- A link in the parallelograms of a small robot arm. One pushes the forearm, two keep the claw level, and all three should be the same piece.
- Pivots: 82 mm apart, the same as the arm's main links; any difference tilts the claw.
- At each end it turns on a 4 mm sleeve or pin. Between the neighbouring link and the screw's head there is 4.0 mm.
- Worst load: 9 N, push or pull, when the servo stalls. Normal loads are 2 to 3 N.
- Two of them also have a servo lead tied along them.
- 150 a year, for dry indoor use.

At 9 N strength is easy; what matters is the distance between the eyes and how freely they turn. I print the rod in PLA, flat and solid, so that the layers lie along the pull. Both eyes are then reamed in one jig to 4.03 mm, which fixes the 82 mm and gives a running fit on the sleeve.

The thickness is 3.6 mm. Of the 4.0 mm available, that leaves 0.3 mm to the neighbouring link and 0.1 mm to the screw's head.

The bar is 7 mm wide. Less the groove, its buckling load is about π² x 3000 x 25 / 82² = 110 N, far above 9 N. The ends widen to 11 mm round the eyes, so about 3.5 mm of wall stands on each side of the hole. The plain bar between them takes a cable tie, but only where no other link crosses it: the strap is 0.8 mm thick and the gap is 0.3 mm. On the levelling rod beside the upper arm the tie goes 18 mm from the pivot on the turret, on the one beside the forearm 53 mm from the pivot at the elbow. One face has a groove 0.4 mm deep.

The model, in FreeCAD:

```python
"""Rod."""

import math
import FreeCAD as App
import Part
from FreeCAD import Vector

REAM = 0.03  # a reamer so much over the sleeve gives a running fit, so much under a press fit
SLEEVE_D = 4
EYE_D = SLEEVE_D + REAM
LINK = 82
ROD_EYE_R, ROD_W, ROD_T, ROD_FLARE, ROD_GROOVE_W, ROD_GROOVE = 5.5, 7, 3.6, 13, 2.4, 0.4


def polar(r, angle, start=(0, 0)):
    return Vector(start[0] + r * math.cos(math.radians(angle)), start[1] + r * math.sin(math.radians(angle)), 0)


def tapered(a, ra, b, rb):
    """Two circles and the band between their tangents."""
    way = math.degrees(math.atan2(b[1] - a[1], b[0] - a[0]))
    side = math.degrees(math.acos((ra - rb) / math.dist(a, b)))
    edges = [
        Part.Arc(polar(ra, way + side, a), polar(-ra, way, a), polar(ra, way - side, a)).toShape(),
        Part.LineSegment(polar(ra, way - side, a), polar(rb, way - side, b)).toShape(),
        Part.Arc(polar(rb, way - side, b), polar(rb, way, b), polar(rb, way + side, b)).toShape(),
        Part.LineSegment(polar(rb, way + side, b), polar(ra, way + side, a)).toShape(),
    ]
    return Part.Face(Part.Wire(edges))


flares = [tapered((x, 0), ROD_EYE_R, (abs(x - ROD_FLARE), 0), ROD_W / 2 - 0.1) for x in (0, LINK)]
rod = Part.makeBox(LINK, ROD_W, ROD_T, Vector(0, -ROD_W / 2, 0))
rod = rod.multiFuse([flare.extrude(Vector(0, 0, ROD_T)) for flare in flares]).removeSplitter()

groove_r = ROD_GROOVE_W / 2
groove_end = ROD_FLARE / 2 + groove_r
groove = tapered((groove_end, 0), groove_r, (LINK - groove_end, 0), groove_r)
groove.translate(Vector(0, 0, ROD_T - ROD_GROOVE))
rod = rod.cut(groove.extrude(Vector(0, 0, ROD_GROOVE)))

for x in (0, LINK):
    rod = rod.cut(Part.makeCylinder(EYE_D / 2, ROD_T + 2, Vector(x, 0, -1)))

result = rod
Part.show(result)
```
